- Job: the middle shaft in the lifting drive of a brick-built robot arm.
- Distances along the shaft from the tower's middle plane; hubs have cross bores for 5.9 mm axles with 2.2 mm ribs.
- Driven gear: centre +40 mm, hub 9.8 mm long.
- Driving pinion: centre -30 mm, pitch radius 10 mm.
- Wheel: centre -41.5 mm, 12 mm wide.
- Bearings: 6.2 mm rings at -20 and +20 mm, and a 6.15 mm bore at +30 mm.
- Torque between gear and pinion: 0.08 N m when lifting, 0.31 N m when the drive slips.
- Pushed through the bearings and hubs by hand, pulled out again for other builds.
- Nothing limits the room beyond the wheel.
- 20,000 pieces a year.

The hubs span from -47.5 to +44.9 mm, and every one must slide on from an end, so the shaft is a plain cross section without steps. It is 110 mm long, eleven brick cells. It ends 1.1 mm past the gear and stands out 16.5 mm beyond the wheel.

Twist decides the material. Between gear and pinion lie 70 mm, and the section has about 34 mm⁴ in torsion. In glass-filled nylon the lifting torque winds it up by 80 x 70/(2000 x 34) = 0.08 rad, about 5 degrees; acetal would give roughly twice that. At slip the pinion pushes with about 33 N, 10 mm outside its bearing, which bends the shaft to 330/13.5 = 24 MPa.

Roots of 1 mm radius ease the inner corners of the cross, and tapered ends find the hubs. It is injection moulded, parted along its axis.

The part in build123d (millimetres):

```python
"""Long axle. z = 0 is its end beyond the wheel, at -64 mm from the tower's middle plane; z points toward the driven gear."""

from build123d import *

PITCH = 10
AXLE, AXLE_RIB, AXLE_ROOT = 5.9, 2.2, 1
AXLE_LONG = 110
WALL = 1.6
BLEND = WALL / 2


def spun(points, blends=()):
    """A solid of revolution about z, from its (radius, z) outline; the corners listed as blends are rounded."""
    with BuildPart() as solid:
        with BuildSketch(Plane.XZ) as section:
            Polygon(*points, align=None)
            for r, z in blends:
                fillet(section.vertices().sort_by_distance((r, z, 0))[0], BLEND)
        revolve(axis=Axis.Z)
    return solid.part


def cross(grow=0.0):
    """Section of a cross axle."""
    with BuildSketch() as section:
        Rectangle(PITCH, AXLE_RIB + grow)
        Rectangle(AXLE_RIB + grow, PITCH)
        fillet(section.vertices().sort_by_distance((0, 0, 0))[:4], AXLE_ROOT - grow / 2)
        Circle((AXLE + grow) / 2, mode=Mode.INTERSECT)
    return section.sketch


length = AXLE_LONG

with BuildPart() as axle:
    extrude(cross(), amount=length)
    add(spun([(0, 0), (AXLE / 2 - 0.5, 0), (AXLE, AXLE / 2 + 0.5), (AXLE, length - AXLE / 2 - 0.5), (AXLE / 2 - 0.5, length), (0, length)]), mode=Mode.INTERSECT)

result = axle.part
```
